A toy robot's face is a glowing red visor, lit from behind by two small lamps. Positions are from the head's centre, on the plane where its front and back shells meet.
- Fills a window in the front shell, 56 mm wide, from 11 mm above centre to 20 mm below. Its outline is a wide rectangle with bowed edges, and its sides open inward at 1°.
- The shell's skin lies 39 mm ahead at the middle and curves like a ball of about 43 mm radius. Round the window runs a border 1.6 mm wide, sunk 0.6 mm into the skin.
- Four 2.2 mm pegs point backward from bosses that end 22.5 mm ahead: at 20 mm either side, 12.4 mm up, and at 17.6 mm either side, 21.4 mm down. Each is 5.3 mm long.
- The lamps must not show as two bright points.
- Children press on it and drop the toy.
- 60,000 a year.

The visor has to be clear, coloured and glossy at a low price, so it is moulded in red clear polystyrene. It is a deep cap: the front is 1.4 mm thick and follows the head's curve 0.2 mm proud of the skin (0.8 mm proud of the sunk border), and the sides are 1.2 mm with the window's 1° taper and 0.15 mm of gap.

Small pyramids on the inside, 3 mm apart and 0.8 mm high, scatter the lamps' light. The outside stays smooth. But between the pyramids lie flat strips about 0.7 mm wide, two fifths of the surface, and if these were clear, the lamps would show through them as bright points. So the end of the mould's core is spark-eroded to a matt finish of about Ra 3 µm, and the strips scatter light too. The core's sides stay smooth, since a matt finish would drag at their 1° taper.

Four flat ears, 7 mm wide and 2 mm thick, reach behind the shell to the pegs. Their holes are 2.35 mm. Each peg then stands 3.3 mm proud, enough to melt down into a head that holds the lens against a child's thumb. Polystyrene is brittle, so the inner corners between front and sides are rounded to 0.6 mm and the front edge to 0.7 mm. The ears carry the thumb's push and would crack first at a sharp root, so their roots are rounded to 0.6 mm too where they meet the sides. The ears' front edges have the same radius, so that this rounding runs round each ear without a corner.

The part in CadQuery (millimetres):

```python
"""Visor. The origin is on the floor under the toy: the head's centre is at z = 186, the shells meet at y = 0, and ahead is -y."""

import math
import cadquery as cq

DRAFT = 1
SEAM_LEAN = 2  # the head's skin is widest half this far beyond the seam, which gives it draft
HEAD_Z, HEAD_R, HEAD_DEPTH = 186, 42.1, 37.8
FACE_RISE = 1.2
LENS_WALL = 1.2
LENS_EAR = (10.2, 7)
LENS_EAR_T = 2
LENS_EAR_END = 2.6
LENS_CORNER_R = LENS_WALL / 2
VISOR = [(0, 199.2, 85), (27.2, 193.2, 3), (28.4, 182, 40), (26, 169.8, 3), (0, 164.8, 75)]
FACET_PITCH = 3
FACET_RISE = 0.8
PEG_HOLE = 2.35
VISOR_SEAT, VISOR_PEGS = 22.5, [(20, 198.4, 90), (17.6, 164.6, 270)]


def tan(degrees):
    return math.tan(math.radians(degrees))


def both(half):
    """A whole outline from its +x half."""
    return half + [(-x, z, r) for x, z, r in reversed(half) if x]


def outline(points, depth=0, inset=0):
    """A closed wire round the clockwise corners (x, z, radius), so deep into the front shell, moved in by inset."""
    spots = [cq.Vector(x, z) for x, z, _ in points]
    corners = []
    for k, spot in enumerate(spots):
        come, go = (spot - spots[k - 1]).normalized(), (spots[(k + 1) % len(spots)] - spot).normalized()
        inward = cq.Vector(0, 0, -1).cross(come + go) * (1 / (1 + come.dot(go)))
        radius = max(points[k][2] - inset, 0.3)
        corners.append((spot + inward * inset, come, go, radius * math.tan(come.getAngle(go) / 2)))
    ends = []
    for k, (spot, come, go, full) in enumerate(corners):
        reach = full
        for other in (corners[k - 1], corners[(k + 1) % len(corners)]):
            reach = min(reach, 0.96 * (other[0] - spot).Length * full / (full + other[3]))
        ends.append((spot - come * reach, spot + go * reach))
    path = cq.Workplane("XZ", origin=(0, -depth, 0)).moveTo(ends[-1][1].x, ends[-1][1].y)
    for start, end in ends:
        path = path.lineTo(start.x, start.y).tangentArcPoint(end, relative=False)
    return path.close().val()


def pad(body, cutter, radius):
    """What the cutter leaves of a body, with the edge between them rounded."""
    return body.intersect(cutter).faces("<Y").edges().fillet(radius)


def lens_prism(half, start, inset=0):
    """A prism along the shells' line of draw, which narrows toward the front."""
    wires = [outline(both(half), depth, inset + (depth - 32) * tan(DRAFT)) for depth in (start, 45)]
    return cq.Solid.makeLoft(wires, True)


def lens_ears(seat, pegs):
    """Flat ears that lie on the shell's bosses"""
    length, width = LENS_EAR
    holes = [(side * x, z) for x, z, _ in pegs for side in (1, -1)]
    middles = [
        (side * x, z + (LENS_EAR_END - length / 2) * math.sin(math.radians(way)))
        for x, z, way in pegs
        for side in (1, -1)
    ]
    plane = cq.Plane((0, -seat, 0), (1, 0, 0), (0, -1, 0))
    # Their front edges are rounded, so that the rounding of their roots has no corner to turn
    ears = (
        cq.Workplane(plane)
        .pushPoints(middles)
        .rect(width, length)
        .extrude(-LENS_EAR_T)
        .edges("|Y")
        .fillet(1.2)
        .faces("<Y")
        .edges()
        .fillet(LENS_CORNER_R)
    )
    return ears.cut(cq.Workplane(plane).pushPoints(holes).circle(PEG_HOLE / 2).extrude(-LENS_EAR_T))


def visor_size(inset=0):
    """The radius of the visor's face, and its depth."""
    rise = FACE_RISE + 0.2 - inset
    return HEAD_R + rise, HEAD_DEPTH + SEAM_LEAN / 2 + rise


def visor_face(inset=0):
    radius, depth = visor_size(inset)
    ball = cq.Workplane("XY").sphere(radius).rotate((0, 0, 0), (0, 0, 1), 90).val()
    squash = cq.Matrix([[1, 0, 0, 0], [0, depth / radius, 0, 0], [0, 0, 1, 0]])
    return cq.Workplane(obj=ball.transformGeometry(squash)).translate((0, SEAM_LEAN / 2, HEAD_Z))


def pyramid(base, tip):
    """A solid on the base's corners that ends in a point."""
    sides = [[a, b, tip] for a, b in zip(base, base[1:] + base[:1])]
    faces = [cq.Face.makeFromWires(cq.Wire.makePolygon(points, close=True)) for points in [base] + sides]
    return cq.Solid.makeSolid(cq.Shell.makeShell(faces))


def facets(inset, half, middle):
    """A grid of small pyramids on a lens's inside, which scatter the light."""
    field = cq.Face.makeFromWires(outline(both(half), inset=LENS_WALL + 0.3))
    reach, pyramids = FACET_PITCH / 2 - 0.05, []
    radius, depth = visor_size(inset)
    square = [(-reach, -reach), (reach, -reach), (reach, reach), (-reach, reach)]
    for x, z in (((i + 0.5) * FACET_PITCH, middle + k * FACET_PITCH) for i in range(-9, 9) for k in range(-5, 6)):
        if all(field.distance(cq.Vertex.makeVertex(x + u, 0, z + v)) < 1e-6 for u, v in square):
            up = z - HEAD_Z
            ahead = depth * math.sqrt(1 - (x**2 + up**2) / radius**2)
            centre = cq.Vector(x, SEAM_LEAN / 2 - ahead, z)
            slope = (depth / radius) ** 2 / ahead
            base = [centre + cq.Vector(u, -0.2 + (u * x + v * up) * slope, v) for u, v in square]
            pyramids.append(pyramid(base, centre + cq.Vector(0, FACET_RISE, 0)))
    return cq.Compound.makeCompound(pyramids)


block = lens_prism(VISOR, VISOR_SEAT - LENS_EAR_T)
lens = pad(visor_face(), block, 0.7).union(lens_ears(VISOR_SEAT, VISOR_PEGS))

# The ears' roots, where they meet the sides
sides = block.Shells()[0]


def is_root(edge):
    spot = edge.positionAt(0.5)
    return (
        -VISOR_SEAT - 0.01 < spot.y < LENS_EAR_T - VISOR_SEAT - 0.01
        and sides.distance(cq.Vertex.makeVertex(*spot.toTuple())) < 0.01
    )


lens = lens.edges().filter(is_root).fillet(LENS_CORNER_R)
lens = lens.cut(pad(visor_face(LENS_WALL + 0.2), lens_prism(VISOR, VISOR_SEAT - 3, LENS_WALL), LENS_CORNER_R))
# The core's end is spark-eroded matt, so that the strips between the pyramids scatter light too
lens = lens.union(facets(LENS_WALL + 0.2, VISOR, VISOR[2][1]))

result = lens
```
